An upright panel carries a delivery robot's electronics on both faces. Datum: robot's middle, ground level; x to the left, z up, mm.

- Two posts, 20 wide, at x ±200, with M5 slot nuts; floor at z 257, roof plate at 738. Leave 60 below and 80 above for cables.
- Front units, M4 (x,z): vertical pairs 84 apart at (-150,400), (0,400); 68 at (150,400); 88 at (125,585); 64 at (140,485); four holes 100 x 118 at (-100,560).
- Rear units, M4: pairs 74 apart at (-100,385), (0,385), (95,385), (105,560), (27,530).
- Rear circuit board on 4.2 mm press-in standoffs: x -130 and -10 at z 523 and 597, and (-70,535).
- Unit flanges are 4.5 thick; screws must not touch units on the other face.
- Units about 3 kg in all, with 3 g shocks; dry room.
- 60 a year.

With units on both faces, the fixing must end inside the panel. A 4 mm plate does this: an M4 x 8 screw through a 4.5 mm flange enters 3.5 mm and stays below the far face. All unit holes are tapped in the plate, so no nuts are needed behind a unit.

Aluminium 5052, laser-cut and left flat, keeps the mass down and spreads the units' heat. The load is small: 3 kg of units and 1.4 kg of plate at 3 g make about 130 N, shared by four M5 screws.

The plate is 418 mm wide, so it covers both posts almost to their outer edges. It reaches from z 330 to 640, which leaves 73 mm over the floor and 98 mm under the roof plate for the cables to pass from face to face. The M5 holes lie at z 350 and 620, near the corners. The slot nuts slide, so the panel's height can be set at assembly.

The part in build123d (millimetres):

```python
"""Bulkhead, drawn lying on its rear face: x runs to the robot's left, y is the height above ground, and the front face is up.

Places of the rear units and of the circuit board are given as seen from behind, with x reversed.
"""

from itertools import product as pairs
from build123d import *

PLATE_T = 4
UPRIGHT_X = 200
BULKHEAD_W, BULKHEAD_Z, BULKHEAD_SCREWS_Z = 418, (330, 640), (350, 620)
CHARGE_WAY = (148, 215)
UNITS = {
    "Motor driver": {"size": (97, 150, 31), "holes": (70, 164), "fins": 7, "deck": [(120, -255), (-120, -255)],
                     "sockets": {"A": ("+y", -17, 24), "B": ("+y", 17, 24), "plus": ("+x", 40, 19), "minus": ("+x", 20, 19), "left link": ("+x", -30, 12), "right link": ("-x", -30, 12),
                                 "left contact": ("+x", -15, 12), "right contact": ("-x", -15, 12)}},
    "Brake relay": {"size": (44, 60, 30), "holes": (0, 74), "deck": [(215, -2)],
                    "sockets": {"brakes": ("-x", -20, 12), "coil": ("-x", -4, 12), "supply": ("-x", 16, 20), "release": ("+y", -14, 22)}},
    "Release buffer": {"size": (60, 90, 48), "holes": (0, 104), "deck": [(215, 112)], "sockets": {"in": ("-x", -30, 36), "out": ("-x", 30, 36)}},
    "Charge diode": {"size": (40, 50, 30), "holes": (0, 64), "deck": [(205, CHARGE_WAY[1])], "sockets": {"pack": ("-x", 0, 22), "socket": ("+y", -12, 22)}},
    "Sensor hub": {"size": (44, 90, 24), "holes": (0, 104), "deck": [(-205, 180)],
                   "sockets": {"computer": ("-y", 13, 14), **{f"port {k}": ("+x", 32 - 16 * k, 14) for k in range(5)}}},
    "Breaker": {"size": (44, 60, 42), "holes": (0, 84), "front": [(-150, 400)], "sockets": {"in": ("-y", 0, 26), "out": ("+x", 0, 26)}},
    "Fuse box": {"size": (80, 60, 40), "holes": (0, 84), "front": [(0, 400)],
                 "sockets": {"in": ("-x", 0, 26), "drives": ("+x", 0, 26), "minus": ("-y", -28, 26), "left return": ("-y", 28, 32), "right return": ("-y", -12, 32),
                             "computer": ("-y", -8, 14), "body": ("-y", 8, 14), "router": ("-y", 24, 14)}},
    "Contactor": {"size": (50, 44, 50), "holes": (0, 68), "front": [(150, 400)],
                  "sockets": {"in": ("-x", 0, 26), "left": ("-y", 15, 26), "right": ("-y", -15, 26), "coil": ("-y", 0, 14)}},
    "Computer": {"size": (130, 105, 55), "holes": (100, 118), "fins": 12, "front": [(-100, 560)],
                 "sockets": {"supply": ("-y", 15, 12), "bus": ("-x", -30, 40), "right sonar": ("-x", 0, 40), "hub": ("-x", -30, 14), "eye": ("+x", -12, 42), "left sonar": ("+x", 8, 42), "ethernet": ("+x", 25, 14),
                             "audio": ("+y", -26, 14), "relay": ("+y", -8, 14), "board": ("+y", 10, 14), "stereo": ("+y", 25, 30), "imu": ("+y", 40, 44)}},
    "Router": {"size": (110, 74, 25), "holes": (0, 88), "front": [(125, 585)],
               "sockets": {"supply": ("-y", -42, 12), "ethernet": ("-x", 0, 14), "lidar": ("+x", 0, 14), "aerial": ("+y", -25, 14), "puck": ("+y", 15, 14)}},
    "Lidar box": {"size": (80, 50, 28), "holes": (0, 64), "front": [(140, 485)], "sockets": {"supply": ("-y", -27, 12), "ethernet": ("+x", 0, 14), "lidar": ("-x", 0, 21)}},
    "Computer converter": {"size": (74, 60, 32), "holes": (0, 74), "fins": 7, "back": [(100, 385)], "sockets": {"in": ("-y", 20, 16), "out": ("-y", -15, 16)}},
    "Router converter": {"size": (74, 60, 32), "holes": (0, 74), "fins": 7, "back": [(-95, 385)], "sockets": {"in": ("-y", 28, 16), "router": ("-y", 12, 16), "lidar": ("-y", -18, 16)}},
    "Body converter": {"size": (74, 60, 32), "holes": (0, 74), "fins": 7, "back": [(0, 385)],
                       "sockets": {"in": ("-y", -12, 16), "fan": ("-y", -26, 16), "buffer": ("-y", 14, 24), "board": ("+y", 27, 14), "amplifier": ("+y", -14, 16), "relay": ("+y", -28, 16)}},
    "Safety relay": {"size": (90, 60, 55), "holes": (0, 74), "back": [(-105, 560)],
                     "sockets": {"supply": ("-y", 30, 16), "coil": ("-y", -35, 16), "brakes": ("-y", -17, 45), "stop": ("-x", 12, 45), "bumper": ("-x", -12, 45), "computer": ("+y", 15, 20)}},
    "Amplifier": {"size": (44, 60, 24), "holes": (0, 74), "back": [(-27, 530)], "sockets": {"supply": ("-y", 13, 16), "speaker": ("-y", -13, 16), "audio": ("+y", -13, 16)}},
}
BOARD_AT = (70, 560)
POST_D = 4.2
BOARD_HOLES = [*pairs((-60, 60), (-37, 37)), (0, -25)]  # the fifth bears the push on the headers
CLEAR = {3: 3.4, 4: 4.5, 5: 5.5, 6: 6.6}
HANDS = (1, -1)  # left, right


def grid_of(wide, long):
    return sorted({(x * wide / 2, y * long / 2) for x in HANDS for y in HANDS})


def unit_holes(name, where):
    return [(x + u, y + v) for x, y in UNITS[name].get(where, []) for u, v in grid_of(*UNITS[name]["holes"])]


BOARD_POSTS = [(-BOARD_AT[0] - x, BOARD_AT[1] + z) for x, z in BOARD_HOLES]
BULKHEAD_SCREWS = [(hand * UPRIGHT_X, z) for z in BULKHEAD_SCREWS_Z for hand in HANDS]
UNIT_HOLES = {where: [place for name in UNITS for place in unit_holes(name, where)] for where in ("deck", "front", "back")}
BULKHEAD_TAPS = {4: [*UNIT_HOLES["front"], *((-x, z) for x, z in UNIT_HOLES["back"])]}


def pierced(outline, t, holes, taps, openings=()):
    """A flat plate: holes are (diameter, places), taps {thread: places}."""
    with BuildPart() as plate:
        with BuildSketch():
            add(outline)
            for opening in openings:
                add(opening, mode=Mode.SUBTRACT)
            for d, places in (*holes, *taps.items()):
                with Locations(*places):
                    Circle(d / 2, mode=Mode.SUBTRACT)
        extrude(amount=t)
    return plate.part


outline = Pos(0, sum(BULKHEAD_Z) / 2) * RectangleRounded(BULKHEAD_W, BULKHEAD_Z[1] - BULKHEAD_Z[0], 6)

result = pierced(outline, PLATE_T, [(CLEAR[5], BULKHEAD_SCREWS), (POST_D, BOARD_POSTS)], BULKHEAD_TAPS)
```
